A mower's engine drives its generator by a single V-belt, and this is the wheel on the generator's end. The engine's wheel is 132 mm in outside diameter and turns at 2,800 rpm; the generator should run at about 3,800 rpm, where it takes up to 6 N m.

The belt is section A, 13 mm wide and 8 mm high. Its centre plane lies 28 mm from the generator's mounting face. The shaft is 17 mm in diameter with a 5 × 5 × 20 key set 3 mm deep. It has a shoulder 15 mm from the mounting face and ends 40 mm from it, with an M8 thread for a screw and a 40 mm washer.

It runs inside a guard with some dust. 300 a year.

The belt pulls where it is 11 mm wide, about 3 mm below the rim of either wheel, and the speeds set the diameter there: (132 - 6) × 2,800 / 3,800 = 93 mm, or 99 mm at the rim. I make it 98 mm, which gives 126 × 2,800 / 92 = 3,830 rpm.

The belt's plane is 13 mm from the shaft's shoulder, so a width of 26 mm puts the groove in the middle. It also carries the wheel 1 mm past the shaft's end, so the washer clamps the wheel and not the shaft.

The groove is cut at 34 degrees, 13 mm wide at the rim and 12 mm deep. The belt is 8 mm high, so it wedges on the flanks with 4 mm free beneath it. A belt's flanks close up as it bends, and for section A on a datum diameter of up to 118 mm the groove should be 34 degrees; this wheel's is about 92 mm. A groove of 36 degrees is 2 degrees too wide: the belt bears unevenly in it and wears sooner.

It is turned from C45 bar, bored to 17 H7 so that it runs true, and broached for the key. At 6 N m the key carries 6/0.0085 = 700 N, about 24 MPa on the 15 mm straight part of its exposed side. Both mouths of the bore are chamfered to lead the shaft in.

The model, in OpenSCAD:

```openscad
// Generator pulley. z = 0 is the washer's end, 41 mm from the generator's mounting face; z rises toward the generator.

$fn = 192;
eps = 0.01;

GENERATOR_SHAFT = 17;
GENERATOR_KEY = [5, 5, 3];
GENERATOR_PULLEY_D = 98;
PULLEY_L = 26;
BELT_W = 13;
BELT_ANGLE = 34;  // the groove's, for section A on a datum diameter of up to 118 mm
GROOVE_H = 12;

// From the axis to the floor of a hub's keyway.
function keyway_top(shaft, key) = shaft / 2 - key[2] + key[1] + 0.3;

module keyed_bore(shaft, key) {
    circle(d = shaft);
    translate([0, -key[0] / 2])
        square([keyway_top(shaft, key), key[0]]);
}

// The lead-in at both mouths of a bore.
module bore_chamfers(d, z0, z1) {
    rotate_extrude()
        polygon([
            [0, z0 - eps],
            [d / 2 + 0.8 + eps, z0 - eps],
            [d / 2 - 1, z0 + 1.8],
            [d / 2 - 1, z1 - 1.8],
            [d / 2 + 0.8 + eps, z1 + eps],
            [0, z1 + eps]
        ]);
}

GROOVE_FLOOR = BELT_W - 2 * GROOVE_H * tan(BELT_ANGLE / 2);
d = GENERATOR_PULLEY_D;
shaft = GENERATOR_SHAFT;
key = GENERATOR_KEY;

r = d / 2;
z = PULLEY_L / 2;

difference() {
    rotate_extrude()
        polygon([
            [0, 0],
            [r, 0],
            [r, z - BELT_W / 2],
            [r - GROOVE_H, z - GROOVE_FLOOR / 2],
            [r - GROOVE_H, z + GROOVE_FLOOR / 2],
            [r, z + BELT_W / 2],
            [r, PULLEY_L - 0.8],
            [r - 0.8, PULLEY_L],
            [0, PULLEY_L]
        ]);
    translate([0, 0, -eps])
        linear_extrude(PULLEY_L + 2 * eps)
            keyed_bore(shaft, key);
    bore_chamfers(shaft, 0, PULLEY_L);
}
```
